A drone's guard has two 1.5 mm skins, and this part holds them 18 mm apart. From the guard's middle, nose toward −y, the skins form rings of 82 to 91.5 mm radius about (±96, ±96). Webs join neighbouring rings and end in 13 mm arcs centred 54.7 and 137.3 mm out on each axis; 9.5 mm bars close every side but the front. Eight rib seats lie flat at 211.6 mm radius, 27° from the axes, and two board flats lie 91.1 mm from the front ring centres, 14° inboard of ahead. Fourteen 4.5 mm sleeves pass through at (±158.2, ±158.2), 79 mm out on each axis, (±183, ±25.5) and (±25.5, 183); three 6 mm inserts sit 119.5 mm out, front excepted. The 2.4 kg drone bumps walls at 1 m/s, indoors. We need 40 a year.

The skins carry the bending; the core only has to keep them apart and take shear, so it should be light. I choose rigid foam of 75 kg/m³, routed from 18 mm sheet in one set-up. The outline follows the skins, so that these are supported out to their edges.

Cutting 18 mm deep takes a longer, thicker cutter than the skins do. In the outer corners of the three side windows I therefore run 5.4 mm slots into the foam, so that it never stands out past the skins' 1.5 mm corner radius.

Sleeve and insert holes are 0.1 mm over size for adhesive. The sleeves take the bolts' clamping, which would crush bare foam.

Each web is 28 mm wide at its narrowest. A 28 x 20 mm window there, with 5 mm corners, leaves 4 mm of foam beside each rotor opening. The four windows save about 3 g.

The model, in CadQuery:

```python
"""Guard core."""

import math
import cadquery as cq

ROUTED_R = 1.5  # inside corners of routed plates
MOTOR_AT = 96  # each rotor axis from the centre, in x and y
DUCT_R, RIM_R = 82, 91.5
BAR = 9.5  # straight rim between two openings
WEB_R = 13  # arc that ends each window at a web
WEB_REACH = math.sqrt((RIM_R + WEB_R) ** 2 - MOTOR_AT**2)  # its centre, from the line between two rotor axes
CORE = 18
CORE_RELIEF = 5.4  # the deep core's corners take a longer, thicker cutter
CORNER_BOLT_R = 88  # from the rotor axis, on the diagonal
CORNER_BOLT = MOTOR_AT + CORNER_BOLT_R * math.sqrt(0.5)
NODE = 79  # bolts where two motor arms meet over a web
RIM_BOLT, RIM_BOLT_PITCH = 183, 51
WEB_BOLT, WEB_INSERT_D = 119.5, 6
CORE_WINDOW, CORE_WINDOW_AT = (28, 20), 99  # in each web
SLEEVE_D = 4.5  # keeps a bolt from crushing the core
RIB_ANGLE = 27
RIB_SEAT = 211.6
SEAT_HALF = 2
JAW = 4
ROTORS = [(1, -1, 85), (1, 1, 67), (-1, 1, 17), (-1, -1, 95)]  # corner, first blade's angle; the first and third turn anticlockwise
SPLITTER_R, SPLITTER_ANGLE = 91.1, -104  # a flat on the rim's outer face, from the rotor axis
SPLITTER_W = 16
SIDES = (0, 90, 180, 270)
CORNERS = [(x, y) for x, y, _ in ROTORS]
RIB_WAYS = [side + hand * RIB_ANGLE for side in (0, 90, 180, 270) for hand in (1, -1)]  # the last two are the front ribs
RIB_HANDS = (1, -1) * 4  # 1 where the guard's corner lies anticlockwise of the rib


def polar(radius, angle, centre=(0, 0)):
    return centre[0] + radius * math.cos(math.radians(angle)), centre[1] + radius * math.sin(math.radians(angle))


def cross(radius):
    return [(radius, 0), (0, radius), (-radius, 0), (0, -radius)]


def grid(width, height):
    return [(x * width / 2, y * height / 2) for x, y in CORNERS]


def turned(body, angle):
    return body.rotate((0, 0, 0), (0, 0, 1), angle)


CORNER_BOLTS = grid(2 * CORNER_BOLT, 2 * CORNER_BOLT)
RIM_BOLTS = [(RIM_BOLT, s * RIM_BOLT_PITCH / 2) for s in (1, -1)] + [(s * RIM_BOLT_PITCH / 2, RIM_BOLT) for s in (1, -1)]
SPARE_BOLTS = [(-x, y) for x, y in RIM_BOLTS[:2]]
GUARD_BOLTS = CORNER_BOLTS + cross(NODE) + RIM_BOLTS + SPARE_BOLTS
WEB_BOLTS = cross(WEB_BOLT)[:3]


def window_corner(radius, hand):
    """The middle of a circle that lies in a corner of the right side window."""
    x = RIM_R - BAR - radius
    return MOTOR_AT + x, hand * (MOTOR_AT - math.sqrt((RIM_R + radius) ** 2 - x**2))


root = math.degrees(math.acos(MOTOR_AT / (RIM_R + WEB_R)))
tip = math.degrees(math.acos((RIM_R - BAR) / RIM_R))
front_right, rear_right, rear_left, front_left = grid(2 * MOTOR_AT, 2 * MOTOR_AT)

# side window, with the relief in its outer corners
side_window = (
    cq.Workplane("XY")
    .moveTo(*polar(RIM_R, root - 90, rear_right))
    .threePointArc(polar(RIM_R, (root - 90 - tip) / 2, rear_right), polar(RIM_R, -tip, rear_right))
    .lineTo(*polar(RIM_R, tip, front_right))
    .threePointArc(polar(RIM_R, (90 - root + tip) / 2, front_right), polar(RIM_R, 90 - root, front_right))
    .threePointArc((MOTOR_AT + WEB_REACH - WEB_R, 0), polar(RIM_R, root - 90, rear_right))
    .close()
    .extrude(CORE)
    .edges("|Z")
    .edges(">X")
    .fillet(ROUTED_R)
)
for hand in (1, -1):
    middle, end = window_corner(CORE_RELIEF / 2, hand), window_corner(ROUTED_R, hand)
    dx, dy = end[0] - middle[0], end[1] - middle[1]
    slot = (
        cq.Workplane("XY")
        .pushPoints([middle])
        .slot2D(2 * math.hypot(dx, dy) + CORE_RELIEF, CORE_RELIEF, math.degrees(math.atan2(dy, dx)))
        .extrude(CORE)
    )
    side_window = side_window.union(slot)

# middle window
middle_window = cq.Workplane("XY").moveTo(*polar(WEB_R, root - 90, (MOTOR_AT - WEB_REACH, 0)))
for side in SIDES:
    web = polar(MOTOR_AT - WEB_REACH, side)
    next_web = polar(MOTOR_AT - WEB_REACH, side + 90)
    middle_window = middle_window.threePointArc(
        polar(WEB_R, side, web), polar(WEB_R, side + 90 - root, web)
    ).threePointArc(
        polar(MOTOR_AT * math.sqrt(2) - RIM_R, side + 45), polar(WEB_R, side + root, next_web)
    )
middle_window = middle_window.close().extrude(CORE)

# outline
start = polar(RIM_R, 180 + root, front_right)
core = (
    cq.Workplane("XY")
    .moveTo(*start)
    .threePointArc(polar(RIM_R, 270 + root / 2, front_right), polar(RIM_R, 0, front_right))
    .lineTo(*polar(RIM_R, 0, rear_right))
    .threePointArc(polar(RIM_R, 45, rear_right), polar(RIM_R, 90, rear_right))
    .lineTo(*polar(RIM_R, 90, rear_left))
    .threePointArc(polar(RIM_R, 135, rear_left), polar(RIM_R, 180, rear_left))
    .lineTo(*polar(RIM_R, 180, front_left))
    .threePointArc(polar(RIM_R, 270 - root / 2, front_left), polar(RIM_R, -root, front_left))
    .threePointArc((0, -MOTOR_AT - WEB_REACH + WEB_R), start)  # recess for the gimbal
    .close()
    .extrude(CORE)
)

for way, hand in zip(RIB_WAYS, RIB_HANDS):  # each seat runs out into the rim's arc
    seat = (
        cq.Workplane("XY")
        .box(JAW, 4 * SEAT_HALF, CORE, centered=(False, True, False))
        .translate((RIB_SEAT - JAW, hand * SEAT_HALF, 0))
    )
    core = core.union(turned(seat, way))


def inside_corner(edge):
    """A corner between a seat and the rim, that a round cutter can't leave sharp."""
    at = edge.Center()
    return abs(max(abs(at.x), abs(at.y)) - (MOTOR_AT + RIM_R)) < 1


core = core.edges("|Z").filter(inside_corner).fillet(CORE_RELIEF / 2)

for s in (1, -1):
    flat = (
        cq.Workplane("XY")
        .box(2 * SPLITTER_W, 1, CORE, centered=(True, False, False))
        .translate((0, -SPLITTER_R - 1, 0))
    )
    core = core.cut(turned(flat, s * (SPLITTER_ANGLE + 90)).translate((s * MOTOR_AT, -MOTOR_AT, 0)))

# openings
core = core.cut(middle_window)
for side in SIDES[:3]:
    core = core.cut(turned(side_window, side))

core_window = (
    cq.Workplane("XY")
    .box(*CORE_WINDOW, CORE, centered=(True, True, False))
    .edges("|Z")
    .fillet(5)
    .translate((CORE_WINDOW_AT, 0, 0))
)
for side in SIDES:
    core = core.cut(turned(core_window, side))

ducts = cq.Workplane("XY").rarray(2 * MOTOR_AT, 2 * MOTOR_AT, 2, 2).circle(DUCT_R).extrude(CORE)
guard_holes = cq.Workplane("XY").pushPoints(GUARD_BOLTS).circle((SLEEVE_D + 0.1) / 2).extrude(CORE)
web_holes = cq.Workplane("XY").pushPoints(WEB_BOLTS).circle(WEB_INSERT_D / 2 + 0.05).extrude(CORE)

result = core.cut(ducts).cut(guard_holes).cut(web_holes)
```
